A gauge on a hydraulic power unit shows the work clamp's pressure. Design the line that feeds it.

All positions are in mm from the middle of the lid's top face: x right, y back, z up. Both fittings take 6 mm tube, 12 mm deep. The tube ends at (18, 134, 238) in the valve, which it leaves forward, and at (-341.5, -55, 12) in the gauge bar, which it enters leftward. The bar slides onto it last, from the left.

Two clamps, 20 long, hold it at y 90, z 12; their middles are at x -130 and -25.

Hands must reach a knob, 22 across, at x 18, z 158, and a test coupling, 20 across, at x 18, z 76. They stand out forward to y 126 and 111.

Pressure is 75 bar at most, with hardly any flow. We need 200 a year.

A line dropped straight from the valve would hang in front of the knob and the test coupling. So the tube comes forward to y 90, leans 30 degrees to the left for 42 mm, and only then drops. That moves it 21 mm aside and leaves 7 mm beside the knob and 8 beside the coupling.

At the lid it turns left through both clamps, runs forward at x -292 and turns left again into the gauge bar. The last 37 mm are straight, so that the bar can slide on.

All five bends have a radius of 12 mm, twice the tube's diameter. The bend at the foot of the drop ends at x -15, just where the first clamp begins; a larger one would run into it.

I use 6 x 1 mm steel tube. At 75 bar its wall carries 7.5 MPa x 4 / (2 x 1) = 15 MPa, and a gauge needs no more than a 4 mm bore. It is painted, with the ends masked so that the bite rings cut into bare steel.

The model, in build123d:

```python
"""Work clamp line.

The origin is the tube's end in the valve, which lies at (18, 134, 238) from the middle of the lid's top face.
The places from which its corners are worked out have their z from the tank's foot, 482 below that face.
"""

import math
from build123d import *

G18 = (9.73, 0.907)
G14 = (13.16, 1.337)
SPOT_DEPTH = 1
TANK_TOP = 471
TRAY_T = 3
LID_T = 6
LID_SPACER = (6.4, 12, 2)
LID_Z = TANK_TOP + TRAY_T + LID_SPACER[2] + LID_T
END_SCREW_X = 375
FLANGE_X, AXIS_Y, AXIS_H = 250, -117, 90
AXIS_Z = LID_Z + AXIS_H
PUMP_DRAIN_X, PUMP_DRAIN_Z = 68, -10
THRUST_PAD_Y = 48.5
COOLER_AT = (-47, -97)
COOLER_PORTS = 250
COOLER_PORT_Z = 214
STACK_Y, MANIFOLD_TOP = 200, 620
MANIFOLD_FRONT = -57
FRONT_SEAT = MANIFOLD_FRONT + SPOT_DEPTH
STATION_PITCH = 57
STATIONS = [-153 + k * STATION_PITCH for k in range(7)]
STACKED = STATIONS[3:6]
STEADY = STATIONS[6]
SYSTEM_TAP = (-255, -94)
SANDWICH_H = 40
TAP_FACE = -50
BAR_X = -END_SCREW_X
BAR_W = 35
GAUGE_Y = [-255 + 100 * k for k in range(5)]
SWITCH_LINE_Y = 130
BAR_PORT_Y = [*GAUGE_Y[:-1], SWITCH_LINE_Y]  # the last gauge and the switch share a line
LINE_STUD = (G18, 6, 14, 12, 28)
DRAIN_STUD = (G14, 10, 19, 19, 34)
COOLER_ELBOW = (G14, 10, 15, 19, 22, 42)
STAB = 12
LINE_Z, LINE_TILT, LINE_KNEE, LINE_REACH = 494, 30, 42, 60
LINE_LANES = [(-276, 60), (-284, 75), (-292, 90)]  # x along the gauge bar, y along the manifold
DRAIN_KNEE_X = 233
COOLER_TUBE_X = 75
COOLER_TUBE_END = 180
CUT = Mode.SUBTRACT
X = Vector(1, 0, 0)
Y = Vector(0, 1, 0)


def across(w):
    return -w / 2, w / 2


def facing(origin, z_dir, x_dir=None):
    """The place of a piece whose z points along z_dir."""
    return Plane(Vector(origin), x_dir=x_dir, z_dir=z_dir).location


def spot(place, *point):
    return (place * Pos(*point)).position


COOLER_TUBE_AT = (COOLER_TUBE_X, COOLER_AT[1] - COOLER_PORTS / 2)
MOTOR = Pos(FLANGE_X, AXIS_Y, AXIS_Z)
MANIFOLD = Pos(0, STACK_Y, MANIFOLD_TOP)
COOLER = Pos(*COOLER_AT, LID_Z)


def station(x, level):
    """The NG6 face at a station, above so many sandwich plates."""
    return MANIFOLD * Pos(x, 0, level * SANDWICH_H) * Rot(0, 0, 90)


DOWN_LEFT = Vector(-math.sin(math.radians(LINE_TILT)), 0, -math.cos(math.radians(LINE_TILT)))
TAP_STUDS = [facing(spot(station(x, level), TAP_FACE, 0, SANDWICH_H / 2), -Y) for x, level in [*[(x, 2) for x in reversed(STACKED)], (STEADY, 1)]]
BAR_STUDS = [facing((BAR_X + BAR_W / 2, y, LINE_Z), X) for y in BAR_PORT_Y]
SYSTEM_STUD = MANIFOLD * facing((SYSTEM_TAP[0], FRONT_SEAT, SYSTEM_TAP[1]), -Y)
AT_COOLER_ELBOW, AT_DRAIN_ELBOW = [COOLER * Pos(0, y, COOLER_PORT_Z) for y in across(COOLER_PORTS)]
AT_DRAIN_STUD = MOTOR * facing((PUMP_DRAIN_X, THRUST_PAD_Y, PUMP_DRAIN_Z), Y)


def in_elbow(place, fitting, back=STAB):
    return spot(place, fitting[5] - back, 0, fitting[4])


def in_stud(place, fitting):
    return spot(place, 0, 0, fitting[4] - STAB)


def gauge_line(k):
    """From a reducing valve down to the lid, and round to its gauge."""
    corner, end, (x, y) = spot(TAP_STUDS[k], 0, 0, LINE_REACH), in_stud(BAR_STUDS[k], LINE_STUD), LINE_LANES[k]
    knee = corner + DOWN_LEFT * LINE_KNEE
    return [in_stud(TAP_STUDS[k], LINE_STUD), corner, knee, (knee.X, y, LINE_Z), (x, y, LINE_Z), (x, end.Y, LINE_Z), end]


def bent_tubes():
    """Each bent tube as (diameter, wall, bend radius, corners of its middle line)."""
    tap, switch = in_stud(SYSTEM_STUD, LINE_STUD), in_stud(TAP_STUDS[3], LINE_STUD)
    cooled, hot, pump = in_elbow(AT_COOLER_ELBOW, COOLER_ELBOW), in_elbow(AT_DRAIN_ELBOW, COOLER_ELBOW), in_stud(AT_DRAIN_STUD, DRAIN_STUD)
    return {
        "Hob clamp line": (6, 1, 12, gauge_line(0)),
        "Tailstock line": (6, 1, 12, gauge_line(1)),
        "Work clamp line": (6, 1, 12, gauge_line(2)),
        "System line": (6, 1, 12, [tap, (tap.X, LINE_LANES[2][1] + 6, tap.Z), (LINE_LANES[2][0] - 20, GAUGE_Y[3], LINE_Z), in_stud(BAR_STUDS[3], LINE_STUD)]),
        "Switch line": (6, 1, 12, [switch, spot(TAP_STUDS[3], 0, 0, LINE_REACH - 12), (switch.X, SWITCH_LINE_Y, LINE_Z), in_stud(BAR_STUDS[4], LINE_STUD)]),
        "Drain tube": (DRAIN_STUD[1], 1, 24, [hot, (DRAIN_KNEE_X, hot.Y, hot.Z), (pump.X, hot.Y, pump.Z), pump]),
        "Cooler tube": (COOLER_ELBOW[1], 1, 24, [cooled, (*COOLER_TUBE_AT, cooled.Z), (*COOLER_TUBE_AT, COOLER_TUBE_END)]),
    }


TUBES = bent_tubes()
name = "Work clamp line"

d, wall, radius, corners = TUBES[name]
points = [Vector(p) - Vector(corners[0]) for p in corners]
with BuildPart() as tube:
    with BuildLine() as path:
        FilletPolyline(*points, radius=radius)
    with BuildSketch(Plane((0, 0, 0), z_dir=points[1])):
        Circle(d / 2)
        Circle(d / 2 - wall, mode=CUT)
    sweep(path=path.line)

result = tube.part
```
